A control box of about 2 kg is screwed to the side of a tilting head, and it has to pass outside a fixed side plate as the head swings. Your spacers hold it off.

Take the head's outer face as datum. The side plate's outer face is at 11 mm. The box back is 1.5 mm sheet. At each of four points an M6 x 25 screw, with a 0.6 mm toothed washer under its head, goes from inside the box through the spacer into a thread in the head's 8 mm wall. The screws should use most of that thread without standing out inside.

There is some vibration from handling and grinding. Four go into each machine, so 1,200 a year.

Length is the size that matters. At 15 mm the box passes the side plate with 4 mm to spare. The screw then has 25 - 0.6 - 1.5 - 15 = 7.9 mm left for the 8 mm wall, so it fills the thread and does not stand out.

The outside is 14 mm. That gives the thin box sheet a wider seat than the screw head alone would, and the spacer stands steady while the box is offered up. The bore is 6.6 mm for easy entry.

The spacer mainly sees compression from the screw, so strength does not choose the material. I take free-cutting steel bar, drill it and part it off in one chucking. At 1,200 a year, short machining time counts. The parts are tumbled and zinc plated.

CAD program (build123d, mm):

```python
"""Box spacer."""

from build123d import *

LEAD_IN = 0.5
HEAD_W = 158
BOX_X = -94
BOX_SPACER_D, BOX_SPACER_L = 14, -BOX_X - HEAD_W / 2
CLEARANCE = {3: 3.4, 4: 4.5, 5: 5.5, 6: 6.6, 8: 9, 10: 11}


def outline(corners, plane=Plane.XY):
    """A polygon; a third number rounds that corner."""
    if sum(a[0] * b[1] - a[1] * b[0] for a, b in zip(corners, [*corners[1:], corners[0]])) < 0:
        corners = corners[::-1]
    with BuildSketch() as sketch:
        Polygon(*[c[:2] for c in corners], align=None)
        for x, y, radius in (c for c in corners if len(c) == 3 and c[2]):
            fillet(sketch.vertices().sort_by_distance((x, y, 0))[0], radius)
    return plane * sketch.sketch


def half_section(*runs):
    """Runs of (diameter, z), to be revolved about Z."""
    return outline([(d / 2, z) for run in runs for d, z in run], Plane.XZ)


def sleeve_section(bore, outside, low, high, edge=0.0):
    if not edge:
        return half_section([(bore, low), (outside, low), (outside, high), (bore, high)])
    return half_section(chamfered(outside, low, high, edge), chamfered(bore, low, high, -edge)[::-1])


def chamfered(d, low, high, edge=LEAD_IN):
    """A diameter with a chamfer at each end; a negative edge gives a bore."""
    return [(d - 2 * edge, low), (d, low + abs(edge)), (d, high - abs(edge)), (d - 2 * edge, high)]


with BuildPart() as spacer:
    revolve(sleeve_section(CLEARANCE[6], BOX_SPACER_D, 0, BOX_SPACER_L), Axis.Z)

result = spacer.part
```
